- Carries an air compressor and its filter inside the bridge of an overhead crane. Six a year.
- Datum: the compressor's centre, on the top plane of two cross tubes; x runs along the bridge.
- The cross tubes are 76.2 mm wide and lie across x, centred at x = -190 and +190 mm. The part is fixed to them for good.
- Compressor: 34 kg, base 600 by 280 mm and 10 mm thick, four M8 x 20 bolts on 560 by 250 mm. Only their heads can be reached once it is in place.
- Air filter: 1.25 kg, hangs underneath on an M16 stem 9 mm long, at x = -318, y = -95 mm.
- A bridge chord's inner face stands at y = -154 mm.
- Vibration from the compressor, and cement dust.

The bolts can't be held from below, so the part has to be its own nut. That suggests one flat plate with tapped holes, laser-cut from S355 and welded to both tubes.

The weight hardly matters: 34 kg on four bolts is 83 N each, only 52 mm beyond a tube's face. The threads set the thickness. Plate of 9.53 mm gives the M8 bolts 1.2 diameters and takes the whole 9 mm filter stem.

At 680 by 300 mm the plate reaches past the compressor's base on every side and stays 4 mm clear of the chord. The extra length at one end also holds the filter's thread, with its centre 22 mm from the edge. There the filter hangs beside the cross tube, where its bowl can be reached.

The five threads are made in a jig after cutting, and masked when the welded bridge is painted. The compressor's vibration could shake the bolts and the filter's stem loose, and the filter would fall from the bridge. So all five go in with thread lock.

The model, in build123d:

```python
"""Compressor deck."""

from collections import namedtuple
from build123d import *

UP = (0, 0, 1)
DOWN = (0, 0, -1)
SIDES = (-1, 1)
ON_BASE = (Align.CENTER, Align.CENTER, Align.MIN)
Hole = namedtuple("Hole", "at along d depth tap ream blind", defaults=(False, False, False))
T_PLATE = 9.53
PITCHES = {5: 0.8, 6: 1, 8: 1.25, 10: 1.5, 12: 1.75, 16: 2, 20: 2.5}  # ISO 261 coarse threads
DECK = (680, 300)
COMPRESSOR_FEET = (560, 250)


def corners(size):
    return [(a * size[0] / 2, b * size[1] / 2) for a in SIDES for b in SIDES]


def through(points, d, thickness, **how):
    """Holes down through a plate that lies on z = 0."""
    return tuple(Hole((x, y, thickness), DOWN, d, thickness, **how) for x, y in points)


DECK_HOLES = through(corners(COMPRESSOR_FEET), 8, T_PLATE, tap=True)
FILTER_AT = (-318, -95)
DECK_HOLES += through([FILTER_AT], 16, T_PLATE, tap=True)


def drill(holes):
    """Cuts holes in the part being built. A blind thread has its core drilled three pitches deeper."""
    for hole in holes:
        with Locations(Plane(Vector(hole.at) - Vector(hole.along), z_dir=hole.along)):
            Cylinder(hole.d / 2, hole.depth + (1 if hole.blind else 3), align=ON_BASE, mode=Mode.SUBTRACT)
            if hole.blind:
                Cylinder((hole.d - PITCHES[hole.d]) / 2, hole.depth + 1 + 3 * PITCHES[hole.d], align=ON_BASE, mode=Mode.SUBTRACT)


def plate(sketch, thickness, holes=()):
    with BuildPart() as part:
        extrude(sketch.sketch, thickness, dir=UP)
        drill(holes)
    return part.part


size = DECK
thickness = T_PLATE
holes = DECK_HOLES
corner = 6

with BuildSketch() as sketch:
    RectangleRounded(*size, corner)

result = plate(sketch, thickness, holes)
```
